Two of these cushions, one behind each piston of an air slide, stop 0.47 kg arriving at 0.5 m/s while the air still pushes each piston with 151 N. Each sits in a metal pocket 2 mm deep, 12.2 mm across at the mouth and 13.2 mm across for the inner 1.2 mm, and has to stay there unaided; the piston's flat 15.6 mm face would reach a hard stop 3.2 mm above the pocket's floor, and the cushion must catch it first. Air for the next stroke arrives round the cushion's edge in a 16 mm bore and must get behind a piston resting on it, in grease, from -10 to 60 °C, and we need 40,000 a year.

The two cushions share ½ × 0.47 × 0.5² = 59 mJ plus the work of the air. I mould them in TPU of 95 Shore A, which is tough and still soft enough to snap in.

A rim 13 mm across and 1 mm thick locks in the pocket's wide part, and its chamfer helps it past the mouth. The 12 mm pad is 3.6 mm high, so it meets the piston 0.4 mm before the hard stop. I estimate 1.35 kN/mm each and 0.35 mm of squeeze at 10 bar, to be tested.

Two crossed slots, 1.2 mm wide and 1 mm deep, lead air across the face to the 5 mm centre hole. Without them the 11.2 mm contact face would shut the air off from about half of the piston's 201 mm², and the slide would start weakly.

The model, in build123d:

```python
"""Rear bumper. Z from the face in the cover's pocket."""

from build123d import *

STROKE = 20
STROKE_ALLOWANCE = 0.8  # 0.5 with the slide at rest on its rear bumpers: the middle of the tolerance of +1/0
BODY_L = 53 + STROKE
CLIP_EDGE = 1.5  # DIN 472 groove for a 17 mm bore
PORT_X = (22, BODY_L - 11)
FRONT_BUMPER_T = 2
BUMPER_EDGE_R = 0.4
HOLDER_L = 5.7
PISTON_L = 12.3
BACK_COVER_L = 7.3
PAD_D = 12  # rear bumper, TPU of 95 Shore A
PAD_HOLE = 5
PAD_PRESS = 0.4  # each piston meets its bumper so far before the hard stop
PAD_VENT_W, PAD_VENT_DEPTH = 1.2, 1  # two crossed slots let the air in behind a piston that rests on it
PAD_RIM_D = 13  # snaps under the back cover's lip
PAD_RIM_T = 1
PAD_POCKET_DEPTH = 2
CLIP_T = 1
TRAVEL = STROKE + STROKE_ALLOWANCE
COVER_X = CLIP_EDGE + CLIP_T
FRONT_COVER_L = PORT_X[0] - COVER_X - STROKE_ALLOWANCE
BUMPER_X = COVER_X + FRONT_COVER_L + TRAVEL
HOLDER_X = BUMPER_X + FRONT_BUMPER_T
PISTON_X = HOLDER_X + HOLDER_L
PAD_X = BODY_L - COVER_X - BACK_COVER_L + PAD_POCKET_DEPTH
PAD_T = PAD_X - PISTON_X - PISTON_L + PAD_PRESS
FOOT = (Align.CENTER, Align.CENTER, Align.MIN)
HEAD = (Align.CENTER, Align.CENTER, Align.MAX)


def rims(part, *circles):
    """The part's circular edges about Z at the given (diameter, z)."""
    return [e for e in part.edges().filter_by(GeomType.CIRCLE)
            if any(abs(2 * e.radius - d) < 1e-4 and abs(e.arc_center.Z - z) < 1e-4 for d, z in circles)]


with BuildPart() as bumper:
    Cylinder(PAD_RIM_D / 2, PAD_RIM_T, align=FOOT)
    Cylinder(PAD_D / 2, PAD_T, align=FOOT)
    Hole(PAD_HOLE / 2)
    chamfer(rims(bumper, (PAD_RIM_D, 0)), BUMPER_EDGE_R)
    fillet(rims(bumper, (PAD_D, PAD_T)), BUMPER_EDGE_R)
    with Locations((0, 0, PAD_T)), PolarLocations(0, 2, angular_range=180):
        Box(PAD_RIM_D, PAD_VENT_W, PAD_VENT_DEPTH, align=HEAD, mode=Mode.SUBTRACT)

result = bumper.part
```
